A small vacuum tank of about 6 kg, with its fittings, has to be screwed to the floor of a mobile lifter. Its two end plates are 8 mm thick steel, 80 mm wide at the bottom, and stand upright. The floor is 6 mm thick and has one M6 thread per end, on the tank's centre line, 19 mm outboard of the end plate's outer face. Above that thread, two fittings stick out of the end plate, with at least 37 mm between them. The M6 × 10 screws that hold the neighbouring pumps should be used here too, and nothing may stick out under the floor. Each machine has two tanks, so 600 of these feet are needed a year.

Welding a flat foot under each end plate avoids bending a flange and keeps the airtight welds of the tank out of it. I laser-cut it from S235.

The thickness follows from the screw: 4 mm of foot plus 6 mm of floor takes up the 10 mm exactly, so the whole thread is used and the tip ends flush.

The foot is 52 × 92 mm. It is 12 mm wider than the end plate, which leaves a 6 mm ledge on each side, and it reaches 10 mm inward under the tank, so the end plate can be welded from both faces. Outboard it runs 34 mm, 15 mm past the screw.

The single 6.6 mm hole lies on the centre line, where a long key comes straight down between the fittings. The corners have an 8 mm radius.

CAD program (CadQuery, mm):

```python
"""Tank foot. x = 0 is the middle of the tank, and the end plate stands on the foot from x = 175 to 183."""

import cadquery as cq

CLEAR = {4: 4.5, 5: 5.5, 6: 6.6, 8: 9, 10: 11, 12: 13.5}  # clearance holes
TANK_L = 350
TANK_FOOT = 4
TANK_SCREW = 202

x0, x1 = TANK_L / 2 - 10, TANK_SCREW + 15

result = (
    cq.Workplane("XY")
    .center((x0 + x1) / 2, 0)
    .rect(x1 - x0, 92)
    .extrude(TANK_FOOT)
    .edges("|Z")
    .fillet(8)
    .cut(cq.Workplane("XY").center(TANK_SCREW, 0).circle(CLEAR[6] / 2).extrude(TANK_FOOT))
)
```
